Across the front of a forklift cab, under the windscreen, runs a member between two pillars that stand 944 mm apart. Heights are from the lower edge of the windscreen's rubber frame, along the glass, and depths from the plane that the frame is glued to. The rubber needs a flat band 15 mm high to stick to. A sheet panel 3 mm thick hangs from the member, its top edge at −28 mm. The dash lies on top, its underside at 20.6 mm, with two M6 screws 200 mm either side of the middle and 35 mm deep. A fuse box behind begins at 68 mm depth. A driver may lean on the dash with 500 N. One a truck, 200 a year.

One flat front face has to take both the rubber and the hanging panel, and a flat top the dash. Square tube gives both without any bending: S235, 60 x 60 x 2 mm, sawn to 944 mm and welded between the pillars.

Its top face lies at 20 mm, just under the dash. The front face runs down to −40 mm, so the panel laps it by 12 mm and can be welded along its edge. At 60 mm deep the tube stays 8 mm clear of the fuse box.

The rounded corner takes some of that face from the glue, and it sets the wall. EN 10219 allows cold-formed corners of 1.6 to 2.4 times the wall. With a 3 mm wall that is up to 7.2 mm, and then only 12.8 mm is flat, 2.2 mm short of what the rubber needs. With 2 mm the corner is 4.8 mm at most, which leaves at least 15.2 mm. That is only 0.2 mm to spare, so the rubber is glued on by a gauge from the tube's top face, its lower edge no less than 20 mm below. The tolerances of the tube and its welds then take nothing from the flat.

Leaning on the middle with 500 N bends it with about 14 MPa, so strength isn't the question. A 2 mm wall is too thin to hold an M6 thread, so the top has two 9 mm holes for rivet nuts. Their 0.6 mm heads make up the gap under the dash.

CAD program (CadQuery, mm):

```python
"""Sill tube.

The origin is the middle of the tube's right end, as the driver sees it: 30 mm deep and at a height of -10 mm.
z runs along the tube to the left, x backward and y up along the glass.
"""

import cadquery as cq


def pairs(*spots): return [(s * u, v) for s in SIDES for u, v in spots]


SIDES = (1, -1)
CAB_X = 532
PILLAR = (60, 80, 4)
CROSS_TUBE = (60, 60, 2)  # a thicker wall has rounder corners, which leave the windscreen's rubber too little flat face
CAB_INSIDE = 2 * (CAB_X - PILLAR[0])
SMALL_RIVET_NUT = (6, 9, 9.9, 0.6, 14.5, 6.5)
DASH_SCREWS = pairs((200, 35))


def tube(size, length):
    w, h, wall = size
    outside = cq.Workplane("XY").rect(w, h).extrude(length).edges("|Z").fillet(1.5 * wall)
    inside = cq.Workplane("XY").rect(w - 2 * wall, h - 2 * wall).extrude(length).edges("|Z").fillet(0.5 * wall)
    return outside.cut(inside)


holes = (
    cq.Workplane("XZ", origin=(0, CROSS_TUBE[1] / 2, 0))
    .pushPoints([(n - CROSS_TUBE[0] / 2, CAB_INSIDE / 2 + x) for x, n in DASH_SCREWS])
    .circle(SMALL_RIVET_NUT[1] / 2)
    .extrude(CROSS_TUBE[2])
)
sill = tube(CROSS_TUBE, CAB_INSIDE).cut(holes)

result = sill
```
